The mower's cutting deck hangs from four crank arms, and each arm needs a pivot point on the deck. Take the deck's top face as datum. The pivot lies 103 mm above it. An M8 bolt comes from outside through the arm and clamps a bronze bush, 15.8 mm across at its end with an 8.2 mm bore, against your part. The arm is 6 mm thick and swings 1 mm away. The deck is 3 mm plate with a slot 30.3 × 6.3 mm under each pivot. A 25 mm square tube crosses the deck and butts against the part's inner face. On a 45° bank the deck pushes sideways with 400 N at one pivot, shocks included; a jammed lift can pull 1.2 kN upward. Only the outer side can be reached once the deck is in. Four per machine, 1,600 a year.

The sideways push governs. The cross tube props the lug up to 25 mm, so 400 N acts on a 78 mm lever: 31 N m. There the plate is about 60 mm wide and 6 mm thick, with a modulus of 358 mm³, so it sees 87 MPa. S235 is enough, and it welds easily to the deck.

The shape follows the moment: 68 mm wide at the foot, narrowing to 33 mm at the pivot, with 14 mm radii at the head's corners. Across the hole 137 mm² remains, so the 1.2 kN upward pull puts 9 MPa there. The arm pulls 7 mm outside the plate's middle, though, and these 8.4 N m bend the same section, with a modulus of 137 mm³, to 61 MPa: 70 MPa in all. At the tube's top the pull adds 27 MPa to the push's 87 MPa, and the sum of 114 MPa is still under half of S235's yield.

No spanner reaches the inner side, so the 10.5 mm hole takes an M8 weld nut. It still leaves a ring of plate for the 15.8 mm bush to bear on. A tab 30 mm wide and 2.5 mm deep drops into the deck's slot and sets the position. The lug is laser cut and tumbled.

The part in FreeCAD (millimetres):

```python
"""Deck lug. The origin is the pivot, on one face of the plate; y points up, and the deck's top face lies at y = -103."""

import FreeCAD as App
import Part
from FreeCAD import Vector

UP = Vector(0, 0, 1)
LEVER = 6
HANGER_H = 103
LUG_FOOT = 68
LUG_TAB = (30, 2.5)
WELD_NUT = (10.5, 14, 6.5)  # DIN 929 M8: hole, flats, height

corners = [
    Vector(-LUG_FOOT / 2, -HANGER_H, 0),
    Vector(-LUG_TAB[0] / 2, -HANGER_H, 0),
    Vector(-LUG_TAB[0] / 2, -HANGER_H - LUG_TAB[1], 0),
    Vector(LUG_TAB[0] / 2, -HANGER_H - LUG_TAB[1], 0),
    Vector(LUG_TAB[0] / 2, -HANGER_H, 0),
    Vector(LUG_FOOT / 2, -HANGER_H, 0),
    Vector(14, 16, 0),
    Vector(-14, 16, 0),
]
part = Part.Face(Part.makePolygon(corners + corners[:1])).extrude(UP * LEVER)

# The two upright edges at the top of the lug
top_edges = [
    e for e in part.Edges
    if abs(e.CenterOfMass.y - 16) < 0.01 and abs(e.CenterOfMass.z - LEVER / 2) < 0.01
]
part = part.makeFillet(14, top_edges)

part = part.cut(Part.makeCylinder(WELD_NUT[0] / 2, LEVER + 2, Vector(0, 0, -1), UP))

result = part
Part.show(result)
```
